This shaft carries and turns one drive wheel of a 20 t cart at 16 rpm. Datum: the wheel's middle; outboard is positive.

- Wheel hub: bore 100 with 1 mm chamfers at its mouths, 140 long, pressed on, key 28 x 16.
- Bearings, bore 90, 40 wide: the locating one from -133 to -173, the floating one from 135 to 175.
- A seal lip runs on diameter 110, between -115 and -127.
- Loose sleeves, bore 90, fill 70 to 135 and -173 to -238.
- Reducer's hollow shaft: bore 80, from -238 to -578, slid on, key 22 x 14.
- The gear motor, about 310 kg, hangs on this end of the shaft, its middle at -408. Its torque arm, at -243, pulls with 18.5 kN at peak torque.
- At each end a plate with two M10 screws, 40 apart, clamps the stack. It must pull on the stack, not on the shaft.
- Wheel load 77.7 kN; in a tight turn also 20 kN along the axle, at the tread's radius of 200; torque 5,800 N m at peak.
- Dusty floor; 120 a year.

Everything slides on from the ends, so the diameters step down from a 110 collar: 100 and 90 outboard, 90 and 80 inboard. The collar does three jobs. It stops the hub, seats the locating bearing and carries the seal.

The wheel sits midway between bearings 308 apart, so its load bends the shaft with 6.0 kN m, and the side pull at the tread adds 2.0. The gear motor's weight and its arm's pull bend the overhung end with up to 2.4 kN m at the inboard bearing, and half of that, 1.2, reaches the wheel. At the keyed 100 seat the 9.2 kN m in all gives about 106 MPa, reversing with every turn. Torque gives 62 MPa of shear at the keyed 80 seat. I choose heat-treated 42CrMo4, turned and then ground on its seats, with the seal's track induction-hardened against grit.

The four steps, at -236, -133, -70 and 69, each have a radius of 0.8 in the inner corner. A grinding wheel can't form a sharp one, and a turning shaft starts to crack there. The radius clears the hub's 1 mm chamfer and the bearing's larger one, and the outermost ends at 69.8, short of the sleeve at 70.

The keyways are 125 and 220 long. The longer one keeps the smaller shaft's key to about 146 MPa at peak; the wheel's key would see 199 without the press fit's help.

The shaft ends at 173, 2 mm inside the bearing's face, and at -466, well inside the hollow shaft. The end plates therefore always pull on the stack. Both ends have M10 threads 24 deep.

The model, in OpenSCAD:

```openscad
// Axle.

$fn = 128;
eps = 0.01;

PITCH = 1.5;  // ISO coarse thread, M10
RUN_OUT = 3;  // pitches of drilled hole under a blind thread
HUB_W = 140;
BEARING_D = 90;
BEARING_W = 40;
SEAL_D = 110;
SHOULDER = 133;  // the inner bearing lies on its shoulder; the outer one floats
FLOAT = 2;
SLEEVE_L = SHOULDER + FLOAT - HUB_W / 2;
WHEEL_SEAT = 100;
OUTPUT_D = 80;
OUTPUT_L = 340;
OUTPUT_FACE = SHOULDER + BEARING_W + SLEEVE_L;
AXLE_OUT = SHOULDER + FLOAT + BEARING_W - 2;
AXLE_IN = OUTPUT_FACE + OUTPUT_L - 112;  // it ends short, so that the end plates draw the stack tight
CAP_SCREWS = [[0, -20], [0, 20]];
CAP_THREAD = 24;
PRESS = 0.04;
SLIP = 0.04;
// DIN 6885: width, height, length, depth in shaft and hub
WHEEL_KEY = [28, 16, 125, 10, 6.4];
OUTPUT_KEY = [22, 14, 220, 9, 5.4];

// A turned outline (radius, z); a third number chamfers that corner.
function broken(points) = let (n = len(points)) [
    for (i = [0 : n - 1])
        let (p = points[i], corner = [p[0], p[1]])
        each (len(p) < 3 ? [corner] : [
            for (q = [points[(i + n - 1) % n], points[(i + 1) % n]])
                let (way = [q[0], q[1]] - corner)
                corner + p[2] * way / norm(way)
        ])
];

OUTPUT_SEAT = OUTPUT_D - SLIP;
JOURNAL = BEARING_D + PRESS / 2;
HUB_SEAT = WHEEL_SEAT + 2 * PRESS;
OVERLAP = 5;  // the outline runs past the axis, where it is trimmed
AXLE = broken([
    [-OVERLAP, -AXLE_IN],
    [OUTPUT_SEAT / 2, -AXLE_IN, 2],
    [OUTPUT_SEAT / 2, 2 - OUTPUT_FACE],
    [JOURNAL / 2, 2 - OUTPUT_FACE, 2],
    [JOURNAL / 2, -SHOULDER],
    [SEAL_D / 2, -SHOULDER, 2],
    [SEAL_D / 2, -HUB_W / 2, 1],
    [HUB_SEAT / 2, -HUB_W / 2],
    [HUB_SEAT / 2, HUB_W / 2 - 1, 2],
    [JOURNAL / 2, HUB_W / 2 - 1],
    [JOURNAL / 2, AXLE_OUT, 2],
    [-OVERLAP, AXLE_OUT]
]);
STEP_R = 0.8;  // it clears the hub's chamfer, and ends short of the outer sleeve

// The turned outline, with its inner corners rounded.
module half_section() {
    intersection() {
        offset(r = -STEP_R, $fn = 32) offset(delta = STEP_R) polygon(AXLE);
        translate([0, -AXLE_IN - 1]) square([SEAL_D, AXLE_IN + AXLE_OUT + 2]);
    }
}

// Blind holes from z = 0 downward.
module holes(d, spots, depth) {
    for (spot = spots)
        translate([spot[0], spot[1], -depth]) cylinder(d = d, h = depth + eps, $fn = 96);
}

// Blind threads, with the drilled hole that runs on under them.
module tapped(d, spots, depth) {
    holes(d, spots, depth);
    holes(d - PITCH, spots, depth + RUN_OUT * PITCH);
}

// A closed keyway in the +x side of a shaft along z.
module keyseat(key, shaft, z) {
    translate([shaft / 2 - key[3], 0, z])
        rotate([90, 0, 90])
            linear_extrude(key[1])
                hull()
                    for (side = [-1, 1])
                        translate([0, side * (key[2] - key[0]) / 2]) circle(d = key[0]);
}

OUTPUT_KEY_Z = -OUTPUT_FACE - 3 - OUTPUT_KEY[2] / 2;

difference() {
    rotate_extrude() half_section();
    keyseat(WHEEL_KEY, WHEEL_SEAT, 0);
    keyseat(OUTPUT_KEY, OUTPUT_D, OUTPUT_KEY_Z);
    translate([0, 0, AXLE_OUT]) tapped(10, CAP_SCREWS, CAP_THREAD);
    translate([0, 0, -AXLE_IN]) rotate([180, 0, 0]) tapped(10, CAP_SCREWS, CAP_THREAD);
}
```
